The toggle in a main breaker bends at a knee, and two springs pull on that knee to snap it straight or folded. We need its pin.

All positions are from the pin's middle. A lower link, 2 mm thick with a 3.1 mm bore, turns on the middle. On each side of it is an upper link, also 2 mm thick, centred at 2.1. These have bores of 2.98 mm and must hold the pin fast. Beyond them the springs' end loops, of 1.3 mm wire, hook on at 7.2 on each side. They must not wander along the pin, as the coils pass close to the links on one side and to the frame on the other. Each spring pulls with an estimated 85 N at most.

The pin moves between frame cheeks 23 mm apart. It is greased and works indoors. One goes into each breaker, 2,000 a year.

The pin is a pivot, a press fit and an anchor for two springs. It is turned from C45, hardened to 45 HRC and ground to 3 mm. Grinding gives the size that the 2.98 mm bores need to grip. Hardening resists wear under the lower link and the spring loops.

Two grooves, 1.5 wide and centred 7.2 from the middle, keep the 1.3 mm loops in place. They are 0.5 deep, which leaves a core of 2 mm.

The worst bending is not in the grooves but where the pin leaves the upper links, 3.1 from the middle: 85 N x 4.1 mm / 2.65 mm³ = 131 MPa. That is low for this steel.

At 20 mm long the pin has a collar of 2 mm outside each groove, and clears the frame by 1.5 at each end. Chamfers of 0.3 lead it into the links.

CAD program (CadQuery, mm):

```python
"""Knee pin. The loops of the main springs lie in its grooves."""

import cadquery as cq

SIDES = (-1, 1)
PIN = 3
MAIN_SPRING_X = 7.2
KNEE_PIN_L, KNEE_GROOVE_D, KNEE_GROOVE_W, PIN_POINT = 20, 2, 1.5, 0.3

pin = cq.Workplane("XY").cylinder(KNEE_PIN_L, PIN / 2).edges("%CIRCLE").chamfer(PIN_POINT)
grooves = (
    cq.Workplane("XZ")
    .pushPoints([(KNEE_GROOVE_D / 2 + PIN / 2, i * MAIN_SPRING_X) for i in SIDES])
    .rect(PIN, KNEE_GROOVE_W)
    .revolve(360, (0, 0, 0), (0, 1, 0))
)

result = pin.cut(grooves)
```
